Design the part that joins a seated figure's waist to its seat. Datum: middle of its underside, y to the back.

- Below: steel seat plate, 132 wide, with M8 threads at x ±48, y −35 and 38.5, and a cable opening 84 × 44 with 21 mm corner radii, centred at y 22.
- Each side: an 8 mm upright plate, inner face at x ±66, with M6 screws at (y, z) = (±28, 24) and (0, 46), and 4 mm dowels at (±42, 8).
- Inside the back: a clamp holds four 18 mm cable trunks side by side against a face at y 46; two M4 screws from behind at x ±40.5, z 45.
- The trunks flex over the top rear edge as the waist moves.
- Load: 21 kg, and 25 N m tipping forward.
- Height up to 70 mm; 2 needed a year.

Three faces must be square to each other, and cables must pass through the middle. That makes it an open box milled from one block of 6061-T6, 132 × 112 × 58 mm.

The floor is 14 mm thick, for the M8 heads to clamp on and for the side dowels, which enter it at z 8. The walls are 10 mm, a full M6 thread length. The dowels are 84 mm apart, so half the tipping moment loads them with 12,500 / 84 = 149 N.

The pocket's corners have a 10 mm radius. A 13 mm M8 head at the rear bolts just clears them, by 0.3 mm. The cable opening is cut through the floor to match the seat's.

The pocket's top edge is rounded to 6 mm all round, so the trunks bend over a curve. The dowel seats are blind and are reamed through the uprights.

CAD program (CadQuery, mm):

```python
"""Pelvis."""

import cadquery as cq

CLEAR = {3: 3.4, 4: 4.5, 5: 5.5, 6: 6.6, 8: 9.0}  # ISO 273 medium
DOWEL_HOLES = {2: 1.99, 4: 3.98}  # reamed under size, to grip an m6 pin
PIN = 4
PIN_SEAT = 6
LEAD_IN = 0.3  # chamfer at the mouth of a dowel seat
TRUNK_D = 18
TRUNK_Y, PASSAGE = 22, (84, 44)  # the cable opening: its middle in y, and its size
PELVIS = (132, 112, 58)
PELVIS_FLOOR = 14
PELVIS_WALL = 10
SEAT_BOLTS = [(x, y) for x in (-48, 48) for y in (-35, 38.5)]  # M8
PELVIS_BOLTS = [(-28, 24), (28, 24), (0, 46)]
PELVIS_DOWELS = [(-42, 8), (42, 8)]
SADDLE_Z = 45
SADDLE_LEG = 9
SADDLE_WAY = (2 * TRUNK_D, 8)  # between the legs of the trunks' clamp: half the width, and the corner radius
PELVIS_LIP = 6
BOTH = (-1, 1)


def oblong(length, width, height, radius):
    """A block that stands on z = 0, with rounded upright edges."""
    return (
        cq.Workplane("XY")
        .box(length, width, height, centered=(True, True, False))
        .edges("|Z")
        .fillet(radius)
    )


def saddle_screws():
    return [s * (SADDLE_WAY[0] + SADDLE_LEG / 2) for s in BOTH]


w, d, h = PELVIS[0] / 2, PELVIS[1] / 2, PELVIS[2]
pocket = oblong(2 * (w - PELVIS_WALL), 2 * (d - PELVIS_WALL), h - PELVIS_FLOOR, 10)
passage = oblong(*PASSAGE, h, 21)

part = oblong(2 * w, 2 * d, h, 2).cut(pocket.translate((0, 0, PELVIS_FLOOR)))
inner = (w - PELVIS_WALL / 2, d - PELVIS_WALL / 2)
part = (
    part.faces(">Z")
    .edges(cq.selectors.BoxSelector((-inner[0], -inner[1], h - 1), (inner[0], inner[1], h + 1)))
    .fillet(PELVIS_LIP)
)
part = part.cut(passage.translate((0, TRUNK_Y, 0)))
part = (
    part.copyWorkplane(cq.Workplane("XY", origin=(0, 0, PELVIS_FLOOR)))
    .pushPoints(SEAT_BOLTS)
    .hole(CLEAR[8], PELVIS_FLOOR)
)

for s in BOTH:
    side = cq.Workplane(cq.Plane(origin=(s * w, 0, 0), xDir=(0, s, 0), normal=(s, 0, 0)))
    part = (
        part.copyWorkplane(side)
        .pushPoints([(s * y, z) for y, z in PELVIS_BOLTS])
        .hole(6, PELVIS_WALL)  # M6
    )
    # Blind holes that grip the locating dowels, with a lead-in
    part = (
        part.copyWorkplane(side)
        .pushPoints([(s * y, z) for y, z in PELVIS_DOWELS])
        .cskHole(DOWEL_HOLES[PIN], DOWEL_HOLES[PIN] + 2 * LEAD_IN, 90, PIN_SEAT + 1)
    )

part = (
    part.copyWorkplane(cq.Workplane("XZ", origin=(0, d, 0)))
    .pushPoints([(x, SADDLE_Z) for x in saddle_screws()])
    .circle(CLEAR[4] / 2)
    .cutBlind(PELVIS_WALL)
)

result = part
```
